Holds a small servo motor inside a robot's forearm and lets its belt be tensioned.

- Datum: the motor's axis at mid-adjustment, with +x toward the driven pulley.
- Motor: 60 mm square flange with a 50 mm pilot, 3 mm high, and four 4.5 mm through holes on a 70 mm circle at 45°. Its shaft passes through this part.
- Two housing posts with M4 threads at x = -23, y = ±36.5. Their faces cover x -28 to -19, |y| 31.5 to 42.
- Two plain pads in the same plane: x 33 to 40, |y| 31.5 to 38.
- The motor must shift at least 1.5 mm each way along x.
- The belt pulls toward +x with up to 166 N besides its pretension, 25 mm in front of the posts' plane.
- A cast cover closes the -x side. Its inside is about 37 mm from the axis at y = 0 and about 30 mm at y = ±42. Above and below there is room to |y| = 44.
- Dry room; 300 a year.

Everything it touches lies in one plane, so a flat plate does the job. I laser-cut 6 mm aluminium 6061-T6 and tap the four M4 motor threads, which gives them 1.5 diameters of thread. A 50.2 mm hole takes the motor's pilot.

The body is 62 × 84 mm. Two slots, 7.5 × 4.5 mm, lie over the posts' threads. With the screws' play they give 1.75 mm each way.

The belt pulls 25 mm in front of the posts, so it tips the plate's +x edge backward, with up to 166 × 0.025 = 4.2 N m before pretension. The body ends at x = 31, short of the pads. Two toes therefore run on to x = 40 and rest on them, and the belt's own pull keeps them seated.

At full travel toward the cover, a square outer corner would stand at x = -32.75, y = ±42, where the cover is only about 30 mm away. A 9 mm radius on those two corners clears it.

The model, in OpenSCAD:

```openscad
// J4 motor plate.

$fn = 96;

CLEARANCE_4 = 4.5;

// J4, J5: 400 W, short type
SERVO_60_PILOT = 50;
SERVO_60_CIRCLE = 70;
SERVO_60_SCREW = 4;

// the motor plates: thickness; half size round the motor and over the ears; how far out their screws stand
PLATE = 6;
PLATE_SIZE = [31, 42];
PLATE_SCREW = 36.5;

// from the motor's axis; the plate's toes and their pads: from, to, half height
J4_PLATE_SCREWS = [[-23, PLATE_SCREW], [-23, -PLATE_SCREW]];
J4_TOES = [33, 40, 38];
J4_PLATE_CORNER = 9;
PLATE_CORNER = 5;
TOE_CORNER = 2;

TENSION_SLOT = 7.5;
MOTOR_PILOT = SERVO_60_PILOT + 0.2;

eps = 0.5;

// Evenly spaced points on a bolt circle.
function ring(circle, count, start = 0) =
    [for (k = [0 : count - 1])
        let (a = start + 360 * k / count)
        circle / 2 * [cos(a), sin(a)]];

module rectangle_rounded(size, r) {
    offset(r)
        square([size.x - 2 * r, size.y - 2 * r], center = true);
}

module slot_overall(length, d) {
    hull()
        for (x = [-1, 1])
            translate([x * (length - d) / 2, 0])
                circle(d = d);
}

// A square for the motor, with ears for the two slots in which the belt is tensioned.
module motor_plate_outline() {
    size = PLATE_SIZE[0];
    ears = PLATE_SIZE[1];
    tip = J4_TOES[1];
    half = J4_TOES[2];

    difference() {
        union() {
            hull()
                for (y = [-1, 1]) {
                    translate([-size + J4_PLATE_CORNER, y * (ears - J4_PLATE_CORNER)])
                        circle(J4_PLATE_CORNER);
                    translate([size - PLATE_CORNER, y * (ears - PLATE_CORNER)])
                        circle(PLATE_CORNER);
                }
            for (y = [-1, 1])
                translate([tip / 2, y * (half + size) / 2])
                    rectangle_rounded([tip, half - size], TOE_CORNER);
        }
        circle(d = MOTOR_PILOT);
        for (p = J4_PLATE_SCREWS)
            translate(p)
                slot_overall(TENSION_SLOT, CLEARANCE_4);
    }
}

difference() {
    linear_extrude(PLATE)
        motor_plate_outline();

    // Threads are plain, at the major diameter.
    for (p = ring(SERVO_60_CIRCLE, 4, 45))
        translate([p.x, p.y, -eps])
            cylinder(d = SERVO_60_SCREW, h = PLATE + 2 * eps);
}
```
